Anyone who works near a servo motor must see a triangular warning sign on its body. This is the blank that carries the sign.

- It sticks to the motor frame's side: painted aluminium, with a flat strip 44 mm high and 79 mm long between two grooves.
- The sign is an equilateral triangle, point up.
- It must stay on through coolant spray, wiping and a frame that may reach 100 °C.
- It is put on by hand after the final test.
- 12,000 a year.

The sign's shape is given, which leaves size, edge and stock to choose. I make the triangle 16 mm a side before rounding. It is about 13 mm high, so it lies wholly on the flat strip and no edge bridges a groove, where coolant could creep under it.

The corners are rounded to 0.8 mm, since a sharp point is the first place to lift when the frame is wiped. Adhesive polyester film, 0.2 mm thick, stands coolant and lies flat on the paint.

It is cut on a steel-rule die, many at a time from one sheet. The adhesive's hold at 100 °C is still to be tested.

The part in OpenSCAD (millimetres):

```openscad
// Warning label.

$fn = 96;

LABEL_T = 0.2;
WARNING_SIDE = 16;
CORNER_R = 0.8;

module warning_outline() {
    offset(r = CORNER_R)
        offset(delta = -CORNER_R)
            rotate(90)
                circle(r = WARNING_SIDE / sqrt(3), $fn = 3);
}

linear_extrude(height = LABEL_T)
    warning_outline();
```
